- Drives two cycloidal discs of a robot reducer. Datum: midway between the discs, z = 0, with +z to the drive.
- Each disc runs on a roller set 30 x 40 x 10 mm, centred at z = ±6.05, directly on the shaft. The discs are thrown 0.6 mm to opposite sides, within 0.008 mm.
- Beyond each set, from z = ±11.1, come a 1.5 mm washer and a ball bearing 25 x 12 mm.
- Bevel gear: 12 mm long, seated at z = 27.2, spline JIS D 2001 15 x 13 x 1. A collar 4.5 mm thick clamps it, with a recess 15.2 mm across and 1 mm deep that passes over the spline's end, and a lock nut 6.1 mm high follows; both M10 x 0.75.
- The shaft must be held still while these are tightened.
- Room: z = -26 to 66.
- 3.1 N m at 3,540 rpm; 12.5 N m in a stop. Across its throw, each disc pushes with 2.1 kN, or 10.4 kN in a stop.
- 3,000 a year.

Rollers run on the shaft itself, so it needs a hard skin over a tough core: 16MnCr5, turned from bar, case hardened short of the thread and ground.

- The two eccentrics are 29.999 mm across. Even on their low side they stand 1.9 mm above the 25 mm journals, so the washers have a shoulder to bear on.
- A rib, 34 mm across and 2 mm thick, parts the roller sets.
- The spline ends at z = 39.5, 12.3 mm above the gear's seat. It is generated with a shaper cutter, which runs out in the 12.4 mm neck below it.
- The neck is the thinnest section under torque: 12.5 N m on 374 mm³ is 33 MPa.
- The M10 x 0.75 thread follows a relief groove and runs to z = 51, past the nut.
- Two flats, 7 mm apart, on the tip take a spanner while the nut is tightened.
- Centre holes at both ends carry the shaft for grinding.

The model, in CadQuery:

```python
"""Input shaft."""

import cadquery as cq
from math import acos, atan2, cos, degrees, hypot, pi, radians, sin, sqrt, tan

EDGE = 0.5                  # usual chamfer
SMALL_EDGE = 0.3
ROOT = 0.5                  # radius in a turned corner
DRILL_POINT = 140
THROW = 0.6
DISC_T = 10
SPACER_T = 2
END_PLAY = 0.2              # of discs and spacer together
GEAR_W = 2 * DISC_T + SPACER_T + END_PLAY
BEARING_BORE = 25
ECCENTRIC_D, ECCENTRIC_PLAY = 30, 0.001
RIB_D = 34
JOURNAL_D = BEARING_BORE + 0.01                 # k5
SHAFT_END = -25
SHOULDER_Z, NECK_D, NECK_R = 27.2, 12.4, 1
SPLINE_TEETH, SPLINE_D, SPLINE_ROOT_D = 13, 14.8, 12.6          # involute spline JIS D 2001 15 x 13 x 1, centred on its flanks
SPLINE_MODULE, SPLINE_SHIFT, SPLINE_ANGLE = 1, 0.8, 20
SPLINE_PLAY, SPLINE_ROOT_R = 0.02, 0.2          # off each tooth; the root's radius ends below the hub's tips
SPLINE_Z, SPLINE_END = 31.7, 39.5               # its upper end
THREAD_D = 10
THREAD_END = 51.5
RELIEF_D, RELIEF_L = 8.8, 1.5
TIP_D, TIP_FLATS, TIP_Z = 9, 7, 53.6
CENTRE_D, CENTRE_MOUTH, CENTRE_DEPTH = 3, 4.4, 5


def polar(r, angle):
    return r * cos(radians(angle)), r * sin(radians(angle))


def point_length(d, angle=DRILL_POINT):
    return d / 2 / tan(radians(angle / 2))


def spline_flank(r):
    """A point on the involute flank of the spline's gap on +x."""
    pressure, pitch_d = radians(SPLINE_ANGLE), SPLINE_MODULE * SPLINE_TEETH
    gap = SPLINE_MODULE * (pi / 2 - 2 * SPLINE_SHIFT * tan(pressure)) + SPLINE_PLAY
    here = acos(pitch_d / 2 * cos(pressure) / r)
    return polar(r, degrees(gap / pitch_d + tan(here) - here - tan(pressure) + pressure))


SPLINE_DEPTH = (SPLINE_D - NECK_D) / 2
ECCENTRIC_R = (ECCENTRIC_D - ECCENTRIC_PLAY) / 2

eccentric = (
    cq.Workplane("XZ")
    .lineTo(ECCENTRIC_R + 2 * SMALL_EDGE, 0)
    .lineTo(ECCENTRIC_R + 2 * SMALL_EDGE, SPACER_T / 2)
    .lineTo(ECCENTRIC_R + ROOT, SPACER_T / 2)
    .radiusArc((ECCENTRIC_R, SPACER_T / 2 + ROOT), ROOT)
    .lineTo(ECCENTRIC_R, GEAR_W / 2 - SMALL_EDGE)
    .lineTo(ECCENTRIC_R - SMALL_EDGE, GEAR_W / 2)
    .lineTo(0, GEAR_W / 2)
    .close()
    .revolve(360, (0, 0, 0), (0, 1, 0))
)

shaft = (
    cq.Workplane("XZ")
    .moveTo(0, SHAFT_END)
    .lineTo(JOURNAL_D / 2 - EDGE, SHAFT_END)
    .lineTo(JOURNAL_D / 2, SHAFT_END + EDGE)
    .lineTo(JOURNAL_D / 2, SHOULDER_Z - EDGE)
    .lineTo(JOURNAL_D / 2 - EDGE, SHOULDER_Z)
    .lineTo(NECK_D / 2 + NECK_R, SHOULDER_Z)
    .radiusArc((NECK_D / 2, SHOULDER_Z + NECK_R), NECK_R)
    .lineTo(NECK_D / 2, SPLINE_Z)
    .lineTo(SPLINE_D / 2, SPLINE_Z + SPLINE_DEPTH)
    .lineTo(SPLINE_D / 2, SPLINE_END - SMALL_EDGE)
    .lineTo(SPLINE_D / 2 - SMALL_EDGE, SPLINE_END)
    .lineTo(RELIEF_D / 2 + ROOT, SPLINE_END)
    .radiusArc((RELIEF_D / 2, SPLINE_END + ROOT), ROOT)
    .lineTo(RELIEF_D / 2, SPLINE_END + RELIEF_L - ROOT)
    .radiusArc((RELIEF_D / 2 + ROOT, SPLINE_END + RELIEF_L), ROOT)
    .lineTo(THREAD_D / 2, SPLINE_END + RELIEF_L)
    .lineTo(THREAD_D / 2, THREAD_END - EDGE)
    .lineTo(TIP_D / 2, THREAD_END)
    .lineTo(TIP_D / 2, TIP_Z - SMALL_EDGE)
    .lineTo(TIP_D / 2 - SMALL_EDGE, TIP_Z)
    .lineTo(0, TIP_Z)
    .close()
    .revolve(360, (0, 0, 0), (0, 1, 0))
    .union(cq.Workplane("XY").cylinder(SPACER_T, RIB_D / 2))    # parts the two roller sets
)

for side in (1, -1):                                    # the eccentrics, and a relief beyond each
    shaft = shaft.union(eccentric.rotate((0, 0, 0), (1, 0, 0), 90 - side * 90).translate((side * THROW, 0, 0)))
    relief = cq.Solid.makeTorus(JOURNAL_D / 2, ROOT, cq.Vector(0, 0, side * (GEAR_W / 2 + ROOT)), cq.Vector(0, 0, 1))
    shaft = shaft.cut(cq.Workplane(obj=relief))

# the root's radius touches the root circle and the involute, whose normals are tangent to the base circle
base_r = SPLINE_MODULE * SPLINE_TEETH / 2 * cos(radians(SPLINE_ANGLE))
root_r = SPLINE_ROOT_D / 2
fillet_r = root_r + SPLINE_ROOT_R                       # to the centre of the root's radius
flank_r = hypot(base_r, sqrt(fillet_r**2 - base_r**2) - SPLINE_ROOT_R)
tip_r = root_r + SPLINE_DEPTH
flank = [spline_flank(flank_r + k * (tip_r - flank_r) / 8) for k in range(9)]
fillet_angle = atan2(flank[0][1], flank[0][0]) + acos(base_r / flank_r) - acos(base_r / fillet_r)
root_x, root_y = polar(root_r, degrees(fillet_angle))
other_flank = [(x, -y) for x, y in reversed(flank)]

gap = (
    cq.Workplane("XY", origin=(0, 0, SPLINE_Z))
    .moveTo(root_x, -root_y)
    .threePointArc((root_r, 0), (root_x, root_y))
    .radiusArc(flank[0], SPLINE_ROOT_R)
    .spline(flank[1:], includeCurrent=True)
    .threePointArc((tip_r, 0), other_flank[0])
    .spline(other_flank[1:], includeCurrent=True)
    .radiusArc((root_x, -root_y), SPLINE_ROOT_R)
    .close()
    .extrude(SPLINE_END - SPLINE_Z)
)
shaft = shaft.cut(
    cq.Workplane("XY")
    .polarArray(0, 180 / SPLINE_TEETH, 360, SPLINE_TEETH)
    .eachpoint(lambda loc: gap.val().moved(loc))
)

shaft = shaft.cut(
    cq.Workplane("XY", origin=(0, 0, THREAD_END))
    .rarray(TIP_FLATS + TIP_D, 1, 2, 1)
    .box(TIP_D, TIP_D, TIP_Z - THREAD_END, centered=(True, True, False))
)

centre = (
    cq.Workplane("XZ")
    .polyline([
        (0, 0), (CENTRE_MOUTH / 2, 0),
        (CENTRE_D / 2, -point_length(CENTRE_MOUTH - CENTRE_D, 60)),
        (CENTRE_D / 2, -CENTRE_DEPTH),
        (0, -CENTRE_DEPTH - point_length(CENTRE_D)),
    ])
    .close()
    .revolve(360, (0, 0, 0), (0, 1, 0))
)
shaft = shaft.cut(centre.translate((0, 0, TIP_Z)))
shaft = shaft.cut(centre.rotate((0, 0, 0), (1, 0, 0), 180).translate((0, 0, SHAFT_END)))

result = shaft
```
